A robot's hub motor is held by its fixed axle in an upward notch in an aluminium carrier. We need the cap that closes the notch from below.

Datum: the axle's centre line, at the middle of the carrier.
- Axle: 17 mm diameter with two flats 14 mm apart. The lower flat is 9.6 mm wide and stands 0.5 mm proud of the carrier's lower face.
- Carrier: 30 mm along the axle and 52 mm across it, with M6 threads 17 mm to each side of the axle.
- Each screw may be tightened to 9 kN.
- The flats must not turn under 9 N m, nor the axle rock under 400 N at the wheel, 46 mm outboard.
- The cap moves up and down through an opening that leaves it 62 mm across the axle and 40 mm along it.
- Yearly need: 2,000.

The screws load this cap far more than the wheel does. The axle's flat stands proud, so the cap touches only there and bends between the two screws. With 9 kN in each, the moment at the flat's edge is 9,000 x 12.2 = 110,000 N mm. On a section 30 mm wide and 8 mm thick that makes 343 MPa, so I choose S355; ordinary S235 would yield. Against 355 MPa hardly any margin is left, so 9 kN is a firm limit for the screws.

The wheel's moment is 400 x 46 = 18,400 N mm. Taken over the 15 mm from the carrier's edge to the screws, it asks for about 1.2 kN, a small part of the 18 kN clamping force.

The shape is a plain laser-cut rectangle, 30 x 54 mm, as long as the carrier along the axle so that the flat is gripped over its full seat. It has 3 mm corners and two 6.6 mm holes, and is tumbled and zinc plated.

The part in build123d (millimetres):

```python
"""Axle clamp. x runs along the axle; z = 0 is the underside, 15 mm below the axle's centre line."""

from build123d import *

CARRIER_W = 30
LUG_Y = 26
CLAMP_SCREW_Y = 17
CLAMP_T = 8


def bore(points, way, d, depth):
    """Plain holes that start at points and run along way."""
    return [Solid.make_cylinder(d / 2, depth, Plane(p, z_dir=way)) for p in points]


def through(points, d):
    """Upright holes through everything."""
    return bore([(x, y, -100) for x, y in points], (0, 0, 1), d, 1500)


with BuildPart() as clamp:
    with BuildSketch():
        RectangleRounded(CARRIER_W, 2 * LUG_Y + 2, 3)
    extrude(amount=CLAMP_T)
    add(through([(0, -CLAMP_SCREW_Y), (0, CLAMP_SCREW_Y)], 6.6), mode=Mode.SUBTRACT)

result = clamp.part
```
